This is the inboard half of a folding drone arm, and it also carries the arm's cables. All positions are from its inner end.

Two hub clamps, 12 wide and bored 55, grip it at 15 and 120. An M5 locking screw comes down through the top of the first. The hinge fitting, bored 55.3, is glued and riveted over it from 557 to its outer end at 617, and has a level 4.9 cross hole in one side at 577. That hole and the locking screw set the hinge level. Deck clamps sit at 285 and 405 and a brace collar at 540; half the arms have one more collar at 267.

The rotor pulls up with 560 N at 1,385. Ignore any help from the braces. Cables need a 47 mm way through. It flies in rain, and we use 400 a year.

Bending at the outer hub clamp governs: 560 N x (1,385 - 120) mm is 708 N m. The clamps fix the outside at 55, so the wall is what I can choose. With 1.5 mm the section modulus is 3,280 mm³ and the stress 216 MPa, under half the yield of 7075-T6. The bore is then 52, more than the cables ask for.

It is stock tube, sawn to 617 and lacquered, except on the outside from 557 to 617. That stays bare for the hinge fitting's glue, which on lacquer would hold only as well as the lacquer does. Both ends and both holes are deburred before lacquering, inside too, so that no edge cuts the cables. Only two holes are drilled, and where they lie matters. The 5.2 hole for the locking screw is on top, where bending stress would be highest, but at 15 from the end the moment has faded to almost nothing. The 4.9 rivet hole at 577 is in the side, close to the neutral axis.

Both are drilled in one jig, since the quarter turn between them decides whether the hinge ends up level.

CAD program (FreeCAD, mm):

```python
"""Inner arm tube."""

import FreeCAD as App
import Part
from FreeCAD import Vector

INNER_D = 55
ARM_WALL = 1.5
CLAMP_R = (180, 285)
INNER_START, FOLD_R = 165, 790
SOCKET_END = 8
SOCKET_RIVET_HOLE = 4.9
FIXED_RIVET_X = -48
X = Vector(1, 0, 0)
Y = Vector(0, 1, 0)
Z = Vector(0, 0, 1)


def tube(d, wall, length):
    outer = Part.makeCylinder(d / 2, length, Vector(0, 0, 0), X)
    inner = Part.makeCylinder(d / 2 - wall, length, Vector(0, 0, 0), X)
    return outer.cut(inner)


INNER_L = FOLD_R - SOCKET_END - INNER_START
LOCK_X, LOCK_HOLE = CLAMP_R[0] - INNER_START, 5.2
INNER_RIVET = Vector(FOLD_R + FIXED_RIVET_X - INNER_START, 0, 0)

# Each drill starts on the tube's axis and goes out through one wall
part = tube(INNER_D, ARM_WALL, INNER_L)
part = part.cut(Part.makeCylinder(LOCK_HOLE / 2, INNER_D, Vector(LOCK_X, 0, 0), Z))
part = part.cut(Part.makeCylinder(SOCKET_RIVET_HOLE / 2, INNER_D, INNER_RIVET, Y))

result = part
Part.show(result)
```
